Design the front cover of a mobile robot's base, from 27 to 163 mm above the floor; 1,500 are needed a year. With the origin on the floor at the robot's middle and y rearward, the front bows to y = -275 at the top, 246 mm to each side, and widens downward by 2°. The side covers end along a crease from y = -209 at the bottom to -170 at the top, each with a 6 mm lip to lap. Screws come up through a plate, whose top is at 34 mm, at (±66, -243). A scanner head 56 mm in diameter rises at (0, -215) and looks out between 163 and 185 mm; behind y = -171 that gap must be closed beside the scanner. The cover comes off forward with the scanner in place, and takes nudges of 3 J from the 65 kg robot at 0.3 m/s.

Nudges and damp floors call for a tough plastic that doesn't mind disinfectant, so the cover is moulded in polypropylene with a 3.5 mm wall. The 2° flare doubles as draft.

Its ends follow the crease, which hides the seam; from there its face steps back by up to 3 mm toward the top. Along the seam the inner half of the wall is cut back for about 6 mm, and the side covers' lips lie behind it with a 0.15 mm gap, and 0.3 mm at the edges.

The top wall is the floor of the scanner's gap. A 62 mm notch, open to the rear, lets the cover slide off forward with 3 mm to spare on each side of the scanner. Two upright walls, 2.5 mm thick and 21.5 high, close the gap behind, except for the 64 mm through which the scanner passes.

Two hollow towers hang from the top wall and end in bosses on the plate. They hold M4 inserts, so two screws from below release the cover and none shows.

The part in build123d (millimetres):

```python
"""Skirt. The front panel, whose seams lie in the crease. It slides off forward, and opens the way to the lidar."""

import math
from functools import cache
from build123d import *

SIDES = (1, -1)
WALL = 3  # of the large mouldings
THIN = 2.5  # of the small ones
DRAFT = 1
INSERT_L = {3: 4, 4: 6}


def grid(x, y, centre=(0, 0)):
    """The four corners at plus and minus x and y."""
    return [(centre[0] + i * x, centre[1] + j * y) for j in SIDES for i in SIDES]


def tan(degrees):
    return math.tan(math.radians(degrees))


def sin(degrees):
    return math.sin(math.radians(degrees))


def cos(degrees):
    return math.cos(math.radians(degrees))


BASE_HALF_W, BASE_HALF_L, BASE_BOW, FRONT_R, REAR_R = 246.4, 275, 720, 75, 60
SKIRT_Z = 27
SLOT_Z = 163
SKIRT_TAPER, SHELL_TAPER = 2, 8
SKIRT_WALL = 3.5  # it takes the knocks
SLOT_H, SLOT_BACK = 22, -176
FASCIA_Z, FASCIA_Y, FASCIA_LEAN, FASCIA_STEP = 75, -195, 16, 3  # the front steps in along a slanted crease
SKIRT_TOWERS, TOWER_BOSS = grid(223, 118) + grid(66, 243), 8
SEAM_GAP, SEAM_LAP, REAR_SEAM, REAR_SPLAY, LIDAR_NOTCH = 0.3, 6, 100, 3, 62  # the skirt comes off in four panels
DOCK = Plane((0, BASE_HALF_L - 3, SLOT_Z), x_dir=(-1, 0, 0), z_dir=(0, cos(SKIRT_TAPER), sin(SKIRT_TAPER)))  # flat at the rear
PLATE_Z = 30
PLATE_T = 4
PLATE_TOP = PLATE_Z + PLATE_T
POST_D = 16
POSTS = grid(188, 106)
LIDAR_AT = (0, -215)


def outline(points, plane=Plane.XY):
    """A polygon on a plane; a third number rounds that corner."""
    with BuildSketch(plane) as sketch:
        Polygon(*[p[:2] for p in points], align=None)
        for u, v, *radius in points:
            if radius:
                fillet(sketch.vertices().sort_by_distance((u, v, 0))[0], radius[0])
    return sketch.sketch


def oblong(width, height, radius, plane=Plane.XY, at=(0, 0)):
    """A rectangle with round corners on a plane."""
    with BuildSketch(plane) as sketch:
        with Locations(at):
            RectangleRounded(width, height, radius)
    return sketch.sketch


def level(z):
    return Plane.XY.offset(z)


def both_sides(path):
    """A path on the right, continued by its mirror image."""
    return path + [(-u, *rest) for u, *rest in path[::-1]]


def turned(profile):
    """A solid of revolution about Z, from radii and heights."""
    with BuildPart() as part:
        revolve(outline(profile, Plane.XZ), Axis.Z)
    return part.part


def cone(d, z0, z1, draft=DRAFT):
    """A drafted pin that is d across at z0 and narrows toward z1."""
    return turned([(0, z0), (d / 2, z0), (d / 2 - abs(z1 - z0) * tan(draft), z1), (0, z1)])


def pocket(floor_d, floor, mouth, grown):
    """The inside of a hollow screw tower that stands on the level floor, with its skin grown toward the outside."""
    return cone(floor_d + 2 * grown, floor + WALL - grown, mouth, -DRAFT)


def insert_boss(d, length):
    """A boss for a heat-set insert; its face is at z = 0 and its root below."""
    with BuildPart() as part:
        add(cone(2 * (d + 1), 0, -length, -DRAFT))
        add(cone(d + 0.7, 0, -INSERT_L[d] - 1.5, 0.6), mode=Mode.SUBTRACT)
    return part.part


def base_plan(z, inset=0.0):
    """The outline of the base at a height."""
    grow = (SLOT_Z - z) * tan(SKIRT_TAPER if z < SLOT_Z else SHELL_TAPER) - inset
    with BuildSketch(level(z)) as plan:
        Rectangle(2 * (BASE_HALF_W + grow), 3 * BASE_HALF_L)
        for side in SIDES:
            with Locations((0, side * (BASE_HALF_L - BASE_BOW))):
                Circle(BASE_BOW + grow, mode=Mode.INTERSECT)
        fillet(plan.vertices().filter_by(lambda v: v.Y < 0 and abs(v.X) < BASE_HALF_W + grow + 1), FRONT_R + grow)
        fillet(plan.vertices().filter_by(lambda v: v.Y > 0), REAR_R + grow)
    return plan.sketch


def fascia(inset):
    """All that lies ahead of the slanted crease."""
    with BuildPart() as part:
        rake = [(FASCIA_Y + inset + (z - FASCIA_Z) * tan(FASCIA_LEAN), z) for z in (0, 300)]
        extrude(outline([*rake, (-350, 300), (-350, 0)], Plane.YZ), 300, both=True)
    return part.part


@cache
def skirt_body(inset):
    """The skirt as a solid; with an inset, the room in it."""
    top, bottom = SLOT_Z - inset, SKIRT_Z - inset
    stepped = lambda z: base_plan(z, inset + FASCIA_STEP * (z - FASCIA_Z) / (SLOT_Z - FASCIA_Z))
    with BuildPart() as relief:
        add(fascia(inset))
        loft([stepped(bottom), stepped(top)], ruled=True, mode=Mode.SUBTRACT)
    with BuildPart() as part:
        loft([base_plan(bottom, inset), base_plan(top, inset)], ruled=True)
        add(relief.part, mode=Mode.SUBTRACT)
        split(bisect_by=DOCK.offset(-min(inset, WALL)), keep=Keep.BOTTOM)
        with Locations(*SKIRT_TOWERS):
            add(pocket(14, PLATE_TOP + TOWER_BOSS, SLOT_Z + 1, min(inset, WALL)), mode=Mode.SUBTRACT)
    return part.part


def skirt_ends(grown):
    """All that lies ahead of the slanted crease, or between the seams of the rear panel."""
    with BuildPart() as part:
        add(fascia(grown))
        extrude(outline(both_sides([(REAR_SEAM + grown + (z - SKIRT_Z) * tan(REAR_SPLAY), z) for z in (0, 300)]), Plane.XZ.offset(-350)), 200)
    return part.part


@cache
def skirt_ring():
    """The four panels of the skirt as one. Screws from below hold them, in the bosses under their towers."""
    with BuildPart() as part:
        add(skirt_body(0))
        add(skirt_body(SKIRT_WALL), mode=Mode.SUBTRACT)
        # Opening for the chassis and the wheels; the rim's notches pass knocks to the posts
        with BuildSketch(level(SLOT_Z - SKIRT_WALL)):
            add(outline(both_sides([(POSTS[0][0], SLOT_BACK + 5), (POSTS[0][0], -62, 6), (230, -62, 6), (230, 62, 6), (POSTS[0][0], 62, 6), (POSTS[0][0], 222, 30)])))
            with Locations(*POSTS):
                Circle(POST_D / 2 + 0.5)
        extrude(amount=SKIRT_WALL, mode=Mode.SUBTRACT)
        with Locations(*[Plane((x, y, PLATE_TOP), z_dir=(0, 0, -1)) for x, y in SKIRT_TOWERS]):
            add(insert_boss(4, TOWER_BOSS + 1))
    return part.part


def seam_lap(gap):
    """The inner half of the wall along the seams: the lip of a side panel, or with a gap its rebate."""
    with BuildPart() as part:
        add(skirt_body((SKIRT_WALL + SEAM_GAP / 2) / 2 - gap / 2))
        split(bisect_by=level(SLOT_Z - SKIRT_WALL - SEAM_GAP + gap), keep=Keep.BOTTOM)
        add(skirt_ends(-SEAM_LAP - gap), mode=Mode.SUBTRACT)
    return part.part


@cache
def end_panels():
    with BuildPart() as part:
        add(skirt_ring())
        add(skirt_ends(-SEAM_GAP / 2), mode=Mode.INTERSECT)
        add(seam_lap(SEAM_GAP), mode=Mode.SUBTRACT)
    return part.part


with BuildPart() as part:
    add(end_panels())
    split(bisect_by=Plane.XZ, keep=Keep.TOP)
    # Back wall of the lidar slot, and the notch that passes the lidar
    for side in SIDES:
        length = BASE_HALF_W - 11 - LIDAR_NOTCH / 2
        extrude(oblong(length, THIN, 1, level(SLOT_Z), (side * (LIDAR_NOTCH / 2 + 1 + length / 2), SLOT_BACK + 2)), SLOT_H - 0.5, taper=0.75)
    with BuildSketch(level(SLOT_Z - SKIRT_WALL)):
        SlotCenterPoint((LIDAR_AT[0], SLOT_BACK), LIDAR_AT, LIDAR_NOTCH)
    extrude(amount=SKIRT_WALL, mode=Mode.SUBTRACT)

result = part.part
```
